A stabiliser leg on a clearance vehicle swings through 80° on this pivot, and its cylinder presses the leg against it with 59 kN; the leg is lifted before the vehicle drives. The leg has two greased bronze bushes, bore 30 mm and 30 mm long, with centres 68 mm apart; outside them stand two fixed bosses, bore 30 mm and 20 mm long, whose outer faces are 148 mm apart. Mud and water reach the joint, and wipers run on the pivot's surface. It must not walk out in service, yet a fitter must be able to take it out with hand tools. We fit two to a vehicle, 60 a year.

Half the load, 29.5 kN, passes from each bush to its boss over 30 mm. That bends the pin with 885 Nm, or about 336 MPa at its diameter of 29.92 mm. Structural steel with a yield of 355 MPa would have almost nothing in hand, so the pin is 42CrMo4, turned and hardened.

It is then ground and hard-chromed, which gives the bushes and wipers a smooth surface that resists rust and grit. The diameter leaves 0.08 mm in the bores.

At 148.4 mm, the pin is 0.4 mm longer than the distance over the bosses. A disc screwed on each end therefore tightens on the pin and not on the bosses. Each end has an M10 thread, 24 mm deep, and a 1 mm chamfer that leads the pin in past the wipers.

CAD program (CadQuery, mm):

```python
"""Pin 30x148."""

import cadquery as cq

PLAY = 0.08  # off each pin
END_PLAY = 0.2  # under each cap

d = 30
grip = 148
end_play = END_PLAY
tap = 10

r, half = (d - PLAY) / 2, grip / 2 + end_play
end = [(r, half - 1), (r - 1, half), (tap / 2, half), (tap / 2, half - 2.4 * tap), (0, half - 2.7 * tap)]

result = (
    cq.Workplane("XZ")
    .polyline(end + [(x, -z) for x, z in end[::-1]])
    .close()
    .revolve(360, (0, 0, 0), (0, 1, 0))
)
```
